Two of these guide a magnetic piston in a polished stainless tube of 10 mm bore. The magnets drag the piston toward the wall with an estimated 12 N, shared by the two, and the piston's metal, 9.4 across, must never touch the tube. A rubber seal next to the ring also needs the piston well centred: within 0.1 mm.

The ring sits on a step of the piston, 6.9 in diameter and 2.5 long. A 9.4 shoulder bounds it on one side and a flat steel disc of 9.4 on the other. It is slipped on from the end before the disc is fitted. Air has to get past it to the seal.

It slides at up to 500 mm/s in grease, at -10 to 60 °C. Quantity: 6,000 a year.

Sliding in grease on polished steel under a light load suits acetal, and 6,000 small rings a year suit injection moulding. The pressure is low: 6 N over 9.9 x 2.4 mm is 0.25 MPa.

The outside is 9.9, so the piston can move only 0.05 mm off centre, and its 9.4 metal keeps 0.25 mm from the wall. The inside is 6.9, the same as the step. A 1 mm split lets the ring open slightly and hug the step, so no second clearance adds to the first. The split also lets air through. At 2.4 long the ring has 0.1 mm of end play and is not pinched when the piston is clamped up.

The gate would leave a scar on the running surface. A flat 0.5 deep, opposite the split, keeps it away from the tube.

The part in FreeCAD (millimetres):

```python
"""Piston wear ring."""

import FreeCAD as App
import Part
from FreeCAD import Vector

BORE = 10
GUIDE_OD, GUIDE_ID, GUIDE_W, GUIDE_SPLIT, GUIDE_FLAT = BORE - 0.1, 6.9, 2.4, 1, 0.5


def flat_ring(outer, inner, thickness):
    return Part.makeCylinder(outer / 2, thickness).cut(Part.makeCylinder(inner / 2, thickness))


ring = flat_ring(GUIDE_OD, GUIDE_ID, GUIDE_W)
ring = ring.cut(Part.makeBox(GUIDE_OD, GUIDE_SPLIT, GUIDE_W, Vector(0, -GUIDE_SPLIT / 2, 0)))
# A flat keeps the gate's scar off the tube's bore
ring = ring.cut(
    Part.makeBox(2 * GUIDE_FLAT, GUIDE_OD, GUIDE_W, Vector(-GUIDE_OD / 2 - GUIDE_FLAT, -GUIDE_OD / 2, 0))
)

result = ring
Part.show(result)
```
